A cover is wanted for the connector end of a fan module. It shuts in a small board and lets its plug float. Distances are behind the fan's outlet face, heights from the underside of a steel tray with a 1 mm floor.

- Tray walls: two upright tabs, 18.2 to 19.2 off centre, from 19.5 to 30.1, with windows from 22.4 to 26.4 at heights 3 to 7. Other walls end at 14.2; rivet tails there reach in to 17.8.
- Board: 25 wide, 8.6 to 28 long, parts up to height 5.2; leads arrive from the front.
- Plug: 18.4 wide, heights 1 to 6. Ears reach 11.7 off centre, with facing sides at 30.8 and 32.4; what stands between them takes 50 N either way.
- Plug and board must move 0.6 each way across and rise 1.2.
- Fitted from above, without tools or loose fasteners.
- V-0, 45 °C air, 100,000 a year.

Catches, walls and a roof in one insulating piece point to injection moulding, in PA6 V0 with 1.2 mm walls. Everything opens up or down, so the mould needs no slides.

The rear wall, from 31 to 32.2, stands between the plug's ears with 0.2 on each side. Its opening is 19.6 x 6.2 mm: the plug plus 0.6 each way across and 1.2 upwards. With the plug fully to one side, an ear still overlaps the wall by 1.3.

Shoulders ahead of and behind each tab leave 0.1 at either end, so the 50 N goes into the tabs' edges. The catches only hold the cover down. Each is a 0.8 mm arm that bends sideways. Its barb must give 0.6 to pass the tab, 6.8 from the root: strain 1.5 x 0.8 x 0.6 / 6.8² = 1.6%. A pad on the arm lets a finger free it.

The front is only 29.2 wide and clears the rivet tails. A mouth there lets the leads in.

The part in CadQuery (millimetres):

```python
"""Carrier. y counts from the fan's inlet face, 28 ahead of its outlet face; z counts from the tray's underside."""

import cadquery as cq

HALF = 20  # half the width over the sheet metal
T = 0.8
THICK = 1
DRAFT, PLAY = 0.5, 0.1
SLEEVE = HALF - T  # half the tray's width outside
TAIL_Y = 60.2
TAB_Y = (47.5, 58.1)
CATCH_Y = (50.4, 54.4)
CATCH_Z = (3, 7)
CARRIER_X, CARRIER_Y, CARRIER_H, SHELL = 14.6, 35, 8.4, 1.2
BLOCK_Y, BLOCK_CHAMFER, POCKET_Y = 42.5, (1.1, 2.1), (45.5, 57.2)
ARM_T, ARM_Y, PAD_W, PAD_Y, CATCH, CATCH_L = 0.8, 48.3, 2, 54, 0.7, 1.4
BOARD_W = 25
FLOAT = 0.6  # plug and board float so far each way, across and in height: the socket stands FLOAT above the plug at rest and lifts it
PLUG_W = 18.4
PLUG_H = CARRIER_H - THICK - SHELL - 2 * FLOAT


def span(plane, u, v):
    """Rectangle between two pairs of limits."""
    return plane.moveTo(sum(u) / 2, sum(v) / 2).rect(abs(u[1] - u[0]), abs(v[1] - v[0]))


ARM_X = SLEEVE - THICK - PLAY  # outer face of the carrier's snap arms


def carrier_room():
    floor = cq.Workplane("XY", origin=(0, 0, THICK))
    # room for the board, and cores in the blocks
    room = span(floor, (SHELL - CARRIER_X, CARRIER_X - SHELL), (CARRIER_Y + SHELL, TAIL_Y - SHELL))
    for way in (-1, 1):
        room = span(room, (way * CARRIER_X, way * (SLEEVE - 1.5 * SHELL)), (BLOCK_Y + 1, POCKET_Y[0] - 0.5))
    room = room.extrude(CARRIER_H - THICK - SHELL, taper=DRAFT).edges(">Z").fillet(0.4)
    # mouths for the plug and the leads
    mouths = cq.Workplane("XY", origin=(0, 0, THICK))
    mouths = span(mouths, (-PLUG_W / 2 - FLOAT, PLUG_W / 2 + FLOAT), (TAIL_Y - 2 * SHELL, TAIL_Y + 1))
    mouths = span(mouths, (-BOARD_W / 3, BOARD_W / 2), (CARRIER_Y - 1, CARRIER_Y + 2 * SHELL))
    return room.union(mouths.extrude(PLUG_H + 2 * FLOAT, taper=DRAFT))


blocks = BLOCK_Y, TAB_Y[0] - PLAY
side = [(CARRIER_X, CARRIER_Y), (CARRIER_X, blocks[0]), (SLEEVE - BLOCK_CHAMFER[0], blocks[0]), (SLEEVE, blocks[0] + BLOCK_CHAMFER[1]), (SLEEVE, blocks[1]), (ARM_X, blocks[1]),
        (CARRIER_X, POCKET_Y[0]), (CARRIER_X, POCKET_Y[1]), (ARM_X, TAB_Y[1] + PLAY), (SLEEVE, TAB_Y[1] + PLAY), (SLEEVE, TAIL_Y)]

arm = (
    cq.Workplane("XZ", origin=(0, ARM_Y, 0))
    .polyline([(ARM_X, CATCH_Z[0] + PLAY), (ARM_X - PLAY, CARRIER_H), (ARM_X - ARM_T - PLAY, CARRIER_H), (ARM_X - ARM_T, CATCH_Z[0] + PLAY)])
    .close()
    .extrude(ARM_Y - TAB_Y[1] - 2 * PLAY - T / 2)
)
# finger pad
pad = span(cq.Workplane("XY", origin=(0, 0, CARRIER_H)), (ARM_X - PAD_W, ARM_X - ARM_T / 2), (ARM_Y, PAD_Y)).extrude(-SHELL)
# barb
foot, top = CATCH_Z[0] + PLAY, CATCH_Z[1] - 2 * PLAY
barb = (
    cq.Workplane("XZ", origin=(0, CATCH_Y[0] + 3 * PLAY, 0))
    .polyline([(ARM_X, foot), (ARM_X + CATCH, top - 1), (ARM_X + CATCH, top), (ARM_X - ARM_T / 2, top), (ARM_X - ARM_T / 2, foot)])
    .close()
    .extrude(-CATCH_L)
)
arm = arm.union(pad).union(barb)

outline = cq.Sketch().polygon([*side, *[(-u, v) for u, v in side[::-1]], side[0]]).vertices(">Y").fillet(1)
carrier = (
    cq.Workplane("XY", origin=(0, 0, THICK))
    .placeSketch(outline)
    .extrude(CARRIER_H - THICK, taper=DRAFT)
    .cut(carrier_room())
    .union(arm)
    .union(arm.mirror("YZ"))
)

result = carrier
```
